This is one of the two side walls of a light robot forearm, 100 mm wide outside, welded to a bent top sheet and to a 50 mm bearing boss on the elbow's axis. From that axis, x toward the wrist, the wrist's fork bolts on with M5 at x = 820 and 844, y = ±18; a belt roller (M8) sits at (112, 18), a belt guard needs flush M4 heads at (690, −12) and (790, −12), an air valve takes M3 at (688, 3) and (732, 3) with a 16 mm hose way between them, and a handle plate takes M4 at (494, −46) and (546, −46). A push rod holds the forearm at x = 188, where the pair of walls carries up to 200 N m; the wrist's axis is at x = 900 and its fork is 124 mm tall. We make 30 a year, and every gram is felt by the painter who leads the arm.

Weight in the painter's hand decides this piece, so I use 3 mm aluminium 5052 sheet, which welds well and is laser-cut to shape.

The height gives the strength. The wall is deepest near the elbow, 146 mm, and tapers to the fork's 124 mm at x = 860. At the push rod it is about 142 mm tall, so half of 200 N m gives 100,000 / (3 × 142² / 6) = 10 MPa. Thinner sheet would carry that too, but these walls also take tapped threads and countersinks.

The elbow end is rounded to 56 mm radius, with a 50.4 mm hole that locates the boss for welding. Fork, roller and handle screws get clearance holes. The belt guard's two are countersunk from outside so the heads lie flush, and the valve's M3 holes are tapped in the sheet. The hose way opens behind the valve, which keeps that tube inside the arm.

The part in CadQuery (millimetres):

```python
"""Forearm near side."""

import math
import cadquery as cq


def polar(radius, angle, about=(0, 0)):
    return about[0] + radius * math.cos(math.radians(angle)), about[1] + radius * math.sin(math.radians(angle))


def grid(xs, ys):
    return [(x, y) for x in xs for y in ys]


FOREARM_LENGTH = 900
CLEAR = {3: 3.4, 4: 4.5, 5: 5.5, 6: 6.6, 8: 9, 10: 11, 12: 13.5, 16: 17.5, 24: 26}
HOSE_WAY = 16
FOREARM_SHEET = 3
FOREARM_END = 860
FOREARM_UNDER = -62
FOREARM_TAIL_R = 56
FOREARM_CREST = (62, 72, 12)
FOREARM_NOSE = 62
BOSS_D = 50
ROLLER_AT = (112, 18)
BELT_GUARD_SCREWS = [(x, -12) for x in (690, 790)]
VALVE_AT = (710, 3)
VALVE_SCREWS = (-22, 22)
GRIP_SOCKET_AT = (520, -46)
GRIP_SCREWS = (-26, 26)
CHEEK_SCREWS = grid((-80, -56), (-18, 18))
ORIGIN = [(0, 0)]


def outline(knots):
    """The closed wire that runs anticlockwise round circles (x, y, r) and corners (x, y)."""
    knots = [(k[0], k[1], k[2] if len(k) > 2 else 0) for k in knots]
    runs = []
    for a, b in zip(knots, knots[1:] + knots[:1]):
        heading = math.degrees(math.atan2(b[1] - a[1], b[0] - a[0]) + math.asin((a[2] - b[2]) / math.dist(a[:2], b[:2])))
        runs.append((polar(a[2], heading - 90, a), polar(b[2], heading - 90, b), heading, b))
    wire = cq.Workplane("XY").moveTo(*runs[0][0])
    for (start, end, heading, knot), after in zip(runs, runs[1:] + runs[:1]):
        wire = wire.lineTo(*end)
        if knot[2]:
            turn = (after[2] - heading) % 360
            wire = wire.threePointArc(polar(knot[2], heading - 90 + turn / 2, knot), after[0])
    return wire.close()


def shifted(points, by):
    return [(x + by[0], y + by[1]) for x, y in points]


FOREARM_SHAPE = [(0, 0, FOREARM_TAIL_R), (40, FOREARM_UNDER + 20, 20), (FOREARM_END, FOREARM_UNDER), (FOREARM_END, FOREARM_NOSE), FOREARM_CREST]

side = (
    outline(FOREARM_SHAPE)
    .extrude(FOREARM_SHEET)
    .faces(">Z")
    .workplane(origin=(0, 0, 0))
    .pushPoints(ORIGIN)
    .hole(BOSS_D + 0.4)
    .pushPoints([ROLLER_AT])
    .hole(CLEAR[8])
    .pushPoints(shifted(CHEEK_SCREWS, (FOREARM_LENGTH, 0)))
    .hole(CLEAR[5])
    # countersinks for ISO 10642 screws
    .pushPoints(BELT_GUARD_SCREWS)
    .cskHole(CLEAR[4], 2 * 1.12 * 4, 90)
    .pushPoints(shifted(grid(VALVE_SCREWS, (0,)), VALVE_AT))
    .hole(3)
    .pushPoints(shifted(grid(GRIP_SCREWS, (0,)), GRIP_SOCKET_AT))
    .hole(CLEAR[4])
    .pushPoints([VALVE_AT])
    .hole(HOSE_WAY)  # trigger air to the back of the valve
)

result = side
```
